Background: the side of a toy drum is a soft, grippy belt round a plastic wheel. Children pull it on and off by hand.

Requirements, measured from the wheel's axis and mid-height:
- The wheel's rim has a radius of 21.8 mm and is 20 mm wide.
- Twenty lugs stand on the rim at mid-height, evenly spaced. Each is 2.6 mm round the rim, 4.6 mm high and 0.7 mm proud. They must keep the belt from turning or sliding off.
- A second drum with the same belt stands 60 mm away, axis to axis, and the two must never touch.
- The drum's head starts 13.3 mm above mid-height; a beam lies 14.3 mm below.
- Fingers must find a good hold for turning the drum.
- The only load is from fingers; the robot's arms don't touch it.
- Quantity: 40,000 a year.

A closed ring needs no clasp, and TPE makes it possible: to pass the lugs the band stretches from 21.8 to 22.5 mm radius, only 3.2%. TPE is injection moulded like the harder plastics and strips off the steel that forms the windows.

The band is 1.5 mm thick and 20 mm wide, as wide as the rim. Twenty windows of 3 x 5 mm take the lugs with 0.2 mm all round, so they drop in by feel.

Twenty upright ribs give the fingers their hold. They stand midway between the windows, where the band is whole. Each tapers from about 2.6 mm at its foot to 1 mm at its tip and slopes in at both ends.

The ribs reach a radius of 27.8 mm. Two belts 60 mm apart then keep 60 - 2 x 27.8 = 4.4 mm between them, enough for a belt that sits a little unevenly.

The model, in CadQuery:

```python
"""Belt."""

import cadquery as cq

WHEEL_R = 21.8
BELT_W, BELT_T, BELT_RIBS, BELT_RIB_R, BELT_WINDOW = 20, 1.5, 20, 27.8, (3, 5)

band, edge = WHEEL_R + BELT_T, BELT_W / 2
rib = (
    cq.Workplane("XZ")
    .moveTo(BELT_RIB_R - 1, edge - 2)
    .lineTo(band, edge)
    .lineTo(band - 1, edge)
    .lineTo(band - 1, -edge)
    .lineTo(band, -edge)
    .lineTo(BELT_RIB_R - 1, 2 - edge)
    .threePointArc((BELT_RIB_R, 0), (BELT_RIB_R - 1, edge - 2))
    .close()
    .extrude(2, both=True)
    .intersect(
        cq.Workplane("XY")
        .polyline([(band - 1, -1.5), (BELT_RIB_R + 0.1, -0.5), (BELT_RIB_R + 0.1, 0.5), (band - 1, 1.5)])
        .close()
        .extrude(edge, both=True)
    )
)
belt = cq.Workplane("XY").circle(band).circle(WHEEL_R).extrude(edge, both=True)
for i in range(BELT_RIBS):
    belt = belt.union(rib.rotate((0, 0, 0), (0, 0, 1), i * 360 / BELT_RIBS))
windows = (
    cq.Workplane("XY")
    .polarArray(WHEEL_R, 180 / BELT_RIBS, 360, BELT_RIBS)
    .box(2 * BELT_T + 1, *BELT_WINDOW)
)

result = belt.cut(windows)
```
